One part has to link an air piston to four gripper jaws; we need 400 of it a year. Heights are from the jaws' channel floor, piston down. Each jaw, at 90° spacing, has a T-slot that leans inward at 33° from vertical: 7 wide, with its outer wall at radius 19.1 and its lips from 12.5 to 15.5 at floor height, R0.5 corners and a 3 mm neck. The jaws' undersides are at 0.2. Rising 6.16 must push the jaws 4 mm out, and falling must pull them in.

Below, a 10 mm bush spans −11.8 to −5.8, with an O-ring above it. The piston offers a 10 mm seat at −21.2 and an M5 x 16 screw through a 3 mm web. The room's floor is at −2.8, its middle is round and 20 across, its arms are 7.4 wide and reach radius 22, and a lid sits at 11. The part goes in from above. Expect 1,210 N of pull at 8 bar, at worst all on one jaw.

Sliding hooks need a hard skin, while a threaded stem should stay tough. 16MnCr5 gives both: the part is turned, milled to a cross, hooked on an indexer, case-hardened on its head only, and ground on slopes and stem.

Each arm ends in a sloping T, 6.2 wide and 2.9 thick. Its back opens the jaw and its two shoulders close it. The T's long edges are chamfered 0.3 to clear the slot's corner radii, so the ground faces bear. The web is 2.6 thick. With one jaw taking everything, 1,210/sin 33° = 2,220 N over 2.6 x 5.1 mm gives about 170 MPa.

The head is 7 high, from −2.5 to 4.5, so at full rise it stops 0.34 below the lid. Lead-ins of 0.5 under the hooks help them into the slots. The stem is 9.96, with a 20° nose for the O-ring. Its thread starts 5 mm in, which gives the screw a free length to stretch.

CAD program (CadQuery, mm):

```python
"""Wedge hook."""

from math import cos, radians, sin, tan
import cadquery as cq

COLLAR_TOP = 29
WEDGE_ANGLE = 33
SLOT_FLOOR = 16
SLOT_ROOF = 13
LIP_FACE = 10.5
HOOK_PLAY = 0.05
HOOK_LEAD = 0.5  # under the hooks and round the slots' mouths
HOOK_W = 6.2
HOOK_EDGE = 0.3  # the chamfers along each T clear the radii in its slot's corners
WEB_W = 2.6
HOOK_ROOT = 9.8  # a disc cutter leaves no radius at the roots of the hooks
WEDGE_D = 40
WEDGE_TOP = 4.5
WEDGE_BOTTOM = -2.5
WEDGE_FILLET = 3.2
ROD_D = 10
PISTON_Z = 4.8
PISTON_WEB = 3
PISTON_HOLE_D = 5.3
LEAD_ANGLE = 20  # wherever a seal is pushed on or in
STEM_D = ROD_D - 0.04
STEM_LEAD = 0.5
STEM_RELIEF = (0.2, 1)
STEM_FREE = 5  # the screw stretches over this length and the piston's web
STEM_THREAD = 14.5
STEM_END = PISTON_Z + PISTON_WEB - COLLAR_TOP
TAP_DRILL = {3: 2.5, 4: 3.3, 5: 4.2}
PITCH = {2: 0.4, 3: 0.5, 4: 0.7, 5: 0.8}
DRILL_PAST = 3  # pitches that a blind hole is drilled past its thread
SLOPE = cq.Plane(
    origin=(0, 0, 0),
    xDir=(cos(radians(WEDGE_ANGLE)), 0, sin(radians(WEDGE_ANGLE))),
    normal=(-sin(radians(WEDGE_ANGLE)), 0, cos(radians(WEDGE_ANGLE))),
)  # z runs up the hook, x is square to it


def on_slope(place, z):
    """The radius at which a sloping face of hook or slot passes a height."""
    return (place - z * sin(radians(WEDGE_ANGLE))) / cos(radians(WEDGE_ANGLE))


def lead_in(rise):
    """The length of a seal's lead-in."""
    return rise / tan(radians(LEAD_ANGLE))


def drill_depth(size, thread):
    return thread + DRILL_PAST * PITCH[size]


def turned(profile):
    """A solid revolved about z, from (radius, z) points."""
    return cq.Workplane("XZ").polyline(profile).close().revolve(360, (0, 0, 0), (0, 1, 0))


def bore(d, depth, point=0):
    """What a drill takes out of the stem's end: with the drill's point if its angle is given."""
    r, tip = d / 2, d / 2 / tan(radians(point / 2)) if point else 0
    return turned([(0, STEM_END), (r, STEM_END), (r, STEM_END + depth), (0, STEM_END + depth + tip)])


def wedge_profile():
    stem, neck, rim = STEM_D / 2, STEM_D / 2 - STEM_RELIEF[0], WEDGE_D / 2
    return [(0, STEM_END), (stem - STEM_LEAD, STEM_END), (stem, STEM_END + lead_in(STEM_LEAD)), (stem, WEDGE_BOTTOM - STEM_RELIEF[1]), (neck, WEDGE_BOTTOM - STEM_RELIEF[1]),
            (neck, WEDGE_BOTTOM), (rim - HOOK_LEAD, WEDGE_BOTTOM), (rim, WEDGE_BOTTOM + HOOK_LEAD), (rim, WEDGE_TOP), (0, WEDGE_TOP)]


# Four arms
corners = (
    cq.Workplane("XY", origin=(0, 0, WEDGE_BOTTOM))
    .rarray(WEDGE_D + HOOK_W, WEDGE_D + HOOK_W, 2, 2)
    .rect(WEDGE_D, WEDGE_D)
    .extrude(WEDGE_TOP - WEDGE_BOTTOM)
    .edges("|Z")
    .fillet(WEDGE_FILLET)
)
wedge = turned(wedge_profile()).cut(corners)

# Each ends in a sloping T: its back opens the jaw, its two shoulders close it
back = SLOT_FLOOR - HOOK_PLAY
shoulder = SLOT_ROOF + HOOK_PLAY
tee = (
    cq.Workplane(SLOPE)
    .pushPoints([(back + WEDGE_D / 2, 0)])
    .rect(WEDGE_D, 2 * HOOK_W)
    .extrude(WEDGE_D, both=True)
    .pushPoints([((HOOK_ROOT + shoulder) / 2, way * (WEB_W + HOOK_W) / 2) for way in (-1, 1)])
    .rect(shoulder - HOOK_ROOT, HOOK_W)
    .extrude(WEDGE_D, both=True)
    .pushPoints([(face, way * HOOK_W / 2) for face in (shoulder, back) for way in (-1, 1)])
    .polygon(4, 2 * HOOK_EDGE)
    .extrude(WEDGE_D, both=True)
)

# Lead-in on both sides of the T
lead = (
    cq.Workplane("YZ", origin=(on_slope(LIP_FACE + 1, WEDGE_BOTTOM), 0, WEDGE_BOTTOM))
    .pushPoints([(-HOOK_W / 2, 0), (HOOK_W / 2, 0)])
    .polygon(4, 2 * HOOK_LEAD)
    .extrude(WEDGE_D / 2)
)

for angle in (0, 90, 180, 270):
    wedge = wedge.cut(tee.rotate((0, 0, 0), (0, 0, 1), angle))
    wedge = wedge.cut(lead.rotate((0, 0, 0), (0, 0, 1), angle))

# Thread for the piston screw, behind a free length
wedge = (
    wedge.cut(bore(5, STEM_THREAD))
    .cut(bore(TAP_DRILL[5], drill_depth(5, STEM_THREAD), point=140))
    .cut(bore(PISTON_HOLE_D, STEM_FREE, point=140))
)

result = wedge
```
